- Root of a horizontal arm: it joins a 50.8 mm square aluminium tube, 6.35 mm wall, to the vertical face of a lifting carriage.
- The tube is welded on, centred and square to the carriage, with a 5 mm fillet all round.
- Carriage face, 152.4 mm square, from its centre, x pointing up: four M6 threads on a 133.4 mm square; two 6 mm dowels at (−58, −28) and (58, −28) mm, standing 7 mm out.
- The plate comes off and must return to the same place.
- Load: at most 84 N at 260 mm, about 22 N m, and 8 N m about the vertical from a turning head, which bends the arm sideways.
- Indoors.
- Six a year.

Welding pulls a plate out of flat, and this one sets the arm's angle. So the blank is laser-cut from aluminium and pocketed, the tube is welded in, and only then is the underside faced, to a thickness of 7.94 mm, and the holes drilled and reamed square to the tube.

The pocket is 51.1 mm square and 1.5 mm deep. It places the tube for welding with 0.3 mm of play; round reliefs in its corners let the tube's sharp edges seat. About 6.4 mm of plate remains beneath.

Four countersunk M6 screws on the wide square see little: 22 N m / 0.133 m = 165 N, shared by two. The head's 8 N m adds 60 N, shared likewise, so the worst screw sees about 112 N. One dowel hole is round, 6.02 mm; the other is a slot pointing at it. The plate therefore returns to its place without binding on the dowels' spacing. At 152 mm square it stays just inside the carriage.

CAD program (build123d, mm):

```python
"""Arm plate."""

from build123d import *

CLEAR = {2: 2.2, 3: 3.4, 4: 4.5, 5: 5.5, 6: 6.6}
SINK = 2.24  # ISO 10642 head over its thread's diameter
LEAD_IN = 0.5
DOWEL_HOLE = 6.02
DOWEL_SLOT = 2


def grid(a, b, x=0, y=0):
    """The corners of an a by b pattern about x, y."""
    return [(x + i * a / 2, y + j * b / 2) for i, j in ((-1, -1), (1, -1), (1, 1), (-1, 1))]


DECK_HOLES = grid(133.4, 133.4)
DECK_DOWELS = [(-58, -28), (58, -28)]
PLATE_R = 2
DECK_T = 7.94  # the plate's thickness, once faced
DECK_W = 152  # just inside the carriage, so that a vise takes it
TUBE_SEAT, TUBE_PLAY, CORNER_D, CORNER_IN = 1.5, 0.3, 6.4, 1.5  # a pocket with relieved corners places the tube for welding
ARM_W = 50.8
ARM_FOOT = (ARM_W, ARM_W, 0, 0)
Z = Vector(0, 0, 1)


def facing(point, way):
    """A place whose z axis points along way."""
    return Plane(origin=point, z_dir=way).location


class Turned(BasePartObject):
    """An outline of (diameter, z) corners revolved about z."""

    def __init__(self, *corners, mode=Mode.ADD):
        outline = Face(Wire.make_polygon([(d / 2, 0, z) for d, z in corners]))
        super().__init__(Solid.revolve(outline, 360, Axis.Z), mode=mode)


class Seat(Turned):
    """A flat-bottomed bore with a lead-in at its mouth."""

    def __init__(self, d, depth, lead=LEAD_IN, mode=Mode.SUBTRACT):
        super().__init__((0, 0), (d + 2 * lead, 0), (d, -lead), (d, -depth), (0, -depth), mode=mode)


class SunkHole(Turned):
    """Clearance and countersink for an ISO 10642 screw."""

    def __init__(self, d, depth):
        super().__init__((0, 0), (SINK * d, 0), (CLEAR[d], (CLEAR[d] - SINK * d) / 2), (CLEAR[d], -depth), (0, -depth), mode=Mode.SUBTRACT)


def eased_slot(length, width, depth):
    """The room of a slot along x, down from z = 0, with a lead-in at its mouth."""
    with BuildPart() as p:
        with BuildSketch():
            SlotCenterToCenter(length, width + 2 * LEAD_IN)
        extrude(amount=-2 * LEAD_IN, taper=45)
        with BuildSketch():
            SlotCenterToCenter(length, width)
        extrude(amount=-depth)
    return p.part


def dowel_holes(hole, slot, out, depth):
    """The room for two dowels in a face that looks along out: a reamed hole, and a slot that points at it."""
    with BuildPart() as p:
        with Locations(facing(hole, out)):
            Seat(DOWEL_HOLE, depth, mode=Mode.ADD)
        with Locations(Plane(slot, x_dir=Vector(slot) - Vector(hole), z_dir=out)):
            add(eased_slot(DOWEL_SLOT, DOWEL_HOLE, depth))
    return p.part


def carriage_plate(thickness):
    """A plate on a carriage's four screws and two dowels."""
    with BuildPart() as p:
        with BuildSketch():
            RectangleRounded(DECK_W, DECK_W, PLATE_R)
        extrude(amount=thickness)
        with Locations(*[(x, y, thickness) for x, y in DECK_HOLES]):
            SunkHole(6, thickness)
        add(dowel_holes(*DECK_DOWELS, -Z, thickness), mode=Mode.SUBTRACT)
    return p.part


def corner_reliefs(w, d, x, y):
    return grid(w + TUBE_PLAY - 2 * CORNER_IN, d + TUBE_PLAY - 2 * CORNER_IN, x, y)


def tube_plate(w, d, x, y):
    """A carriage plate for a w by d tube at x, y. Its underside and holes are cut after welding, square to the tube."""
    with BuildPart() as p:
        add(carriage_plate(DECK_T))
        with BuildSketch(Plane.XY.offset(DECK_T)):
            with Locations((x, y)):
                Rectangle(w + TUBE_PLAY, d + TUBE_PLAY)
            with Locations(*corner_reliefs(w, d, x, y)):
                Circle(CORNER_D / 2)
        extrude(amount=-TUBE_SEAT, mode=Mode.SUBTRACT)
    return p.part


result = tube_plate(*ARM_FOOT)
```
